- Insulating insert of a valve's cable plug; holds contacts and wire terminals.
- Datum: centre of the mating face, z into the plug, cable toward −x.
- Contacts: three brass forks, 2.7 × 0.5 mm, at (0, ±4) and (−4, 0), with barbs 3.2 mm wide at z 7.95. Each is soldered under a 3 × 5 × 6.5 mm terminal that starts at z 9.5; all go in from the terminal side. Clamp screws are reached from the side, wires from above.
- The socket has blades at these three places only; the plug must mate one way.
- Cover: room 13.3 mm square; a boss in its roof ends at z 25.8; a slot in its cable-side wall, 8.8 mm wide, from z 22.65 to 24.15. The cable hole in the same wall, 7.2 mm across and centred at z 21.1, cuts into the slot's lower edge; the cable's grommet covers both from outside.
- An M3 screw passes through the centre and must not touch live parts. Its pull must not bend the roof.
- A 1 mm lamp board rests at z 17.
- The fitter levers the carrier out with a screwdriver; 200,000 a year.

A 13.1 mm square block slides into the cover with 0.1 mm a side. Three cells open through it; the fourth side is blind, so a blade meets plastic if the plug is turned.

Each cell grips its contact in a slot 2.62 mm wide, 0.08 less than the contact. At z 8 the slot widens, and the barbs catch under that ledge. The terminal rests on the floor at 9.5. Between them the contact can move neither way.

Round the screw stands a sleeve, 4.8 mm square, up to z 25.8. It insulates the screw and props the roof against its pull.

Two fingers, 0.8 mm thick, snap into the cover's slot with 0.55 mm barbs. They stand either side of the cable hole, which leaves about 0.9 mm of each barb's 1.5 mm width on the slot's lower edge. Their sloped release faces should let go at about 12 N, to be tested. A notch in the mating face, opposite the cable, takes the screwdriver.

Glass-filled polyamide is stiff, yet tough enough for the fingers. It is moulded along z, with slides for the fingers and for the pocket behind the notch; further pockets between the cells thin the block.

CAD program (build123d, mm):

```python
"""Contact carrier. Three cells and a blind fourth side, so that the plug mates one way; the sleeve insulates the screw and props the cover's roof."""

from math import radians, tan
from build123d import *

DRAFT = 0.5
BLADE_R = 4
BLADE_W = 2.6
CARRIER_W, CARRIER_H, CELL_FLOOR, LEDGE_Z, CONTACT_T, CONTACT_W = 13.1, 17, 9.5, 8, 0.5, 2.7
SLEEVE_W = 4.8
SLEEVE_H = 25.8
SLEEVE_BORE = 3.15
TERMINAL_W = 3
TERMINAL_L = 5
CLAMP_Z = 3
FINGER_Y = 3.4
FINGER_W = 1.5
FINGER_T = 0.8
BARB_Z = 23.1
BARB_H = 0.55
BASE = (Align.CENTER, Align.CENTER, Align.MIN)
X, Y, Z = Vector(1, 0, 0), Vector(0, 1, 0), Vector(0, 0, 1)


def pin(start, way, d, length, angle=DRAFT):
    """A rod that narrows along its way."""
    return Solid.make_cone(d / 2, d / 2 - length * tan(radians(angle)), length, Plane(start, z_dir=way))


def pocket(start, way, width, height, depth, radius=0.6, angle=DRAFT):
    """A drafted prism with round corners; width lies along x, or along y if x is its way."""
    with BuildPart() as part:
        with BuildSketch():
            RectangleRounded(width, height, radius)
        extrude(amount=depth)
        draft(part.faces().filter_by(Axis.Z, reverse=True), Plane.XY, angle)
    return Plane(start, x_dir=Y if way.X else X, z_dir=way) * part.part


POLE_PLACES = [Location((0, BLADE_R, 0), -90), Location((0, -BLADE_R, 0), -90), Location((-BLADE_R, 0, 0), 180)]  # contacts 1, 2 and earth, which is idle at 24 V


def finger():
    """It springs into a slot behind the grommet, so the cover has no window; with release faces of 54 degrees the pair lets go at about 12 N."""
    root = CARRIER_H * tan(radians(DRAFT)) - CARRIER_W / 2
    face, back, top = root + 0.04, root + FINGER_T, BARB_Z + 1
    with BuildPart() as part:
        with BuildSketch(Plane.XZ):
            Polygon((back, CARRIER_H), (back - 0.05, top), (face, top), (face - BARB_H, BARB_Z + 0.15), (face - BARB_H, BARB_Z), (face, BARB_Z - 0.4), (root, CARRIER_H), align=None)
        extrude(amount=FINGER_W / 2, both=True)
    return part.part


def terminal_cell():
    """Below, grooves grip the contact's edges over ledges for its barbs; above lie the terminal and the slot for its screw."""
    with BuildPart() as cell:
        add(pocket((0, 0, 0), Z, 2.4, BLADE_W + 0.6, CELL_FLOOR, 0.3))
        Box(CONTACT_W - 0.08, CONTACT_T, CELL_FLOOR, align=BASE)
        add(pocket((0, 0, 0), Z, CONTACT_W + 0.65, CONTACT_T + 0.3, LEDGE_Z, 0.15))
        add(pocket((0, (TERMINAL_L - TERMINAL_W) / 2, CARRIER_H), -Z, TERMINAL_W + 0.2, TERMINAL_L + 0.2, CARRIER_H - CELL_FLOOR, 0.15))
        add(pocket((0, 5, CARRIER_H), -Z, 2.5, 5, CARRIER_H - CELL_FLOOR - CLAMP_Z + 1.3, 0.15))
    return cell.part


with BuildPart() as carrier:
    add(pocket((0, 0, 0), Z, CARRIER_W, CARRIER_W, CARRIER_H))
    add(pocket((0, 0, CARRIER_H), Z, SLEEVE_W, SLEEVE_W, SLEEVE_H - CARRIER_H, 0.8))
    add([pin((0, 0, CARRIER_H), way, SLEEVE_BORE, CARRIER_H, -DRAFT) for way in (Z, -Z)], mode=Mode.SUBTRACT)
    add([place * terminal_cell() for place in POLE_PLACES], mode=Mode.SUBTRACT)
    with GridLocations(2 * BLADE_R, 2 * BLADE_R, 2, 2):
        add(pocket((0, 0, 0), Z, 2.6, 2.6, LEDGE_Z), mode=Mode.SUBTRACT)
    with Locations((BLADE_R, 0), (-BLADE_R, BLADE_R)):
        add(pocket((0, 0, CARRIER_H), -Z, 2.6, 2.6, CARRIER_H - CELL_FLOOR), mode=Mode.SUBTRACT)
    add(pocket((CARRIER_W / 2, 0, 4.7), -X, 3.6, 6.6, 3.6), mode=Mode.SUBTRACT)
    with Locations((CARRIER_W / 2, 0, 0)):  # a screwdriver goes through this notch and levers the carrier out by the floor beside it
        Box(3, 3.2, 2.4, align=BASE, mode=Mode.SUBTRACT)
    with Locations((0, FINGER_Y), (0, -FINGER_Y)):
        add(finger())

result = carrier.part
```
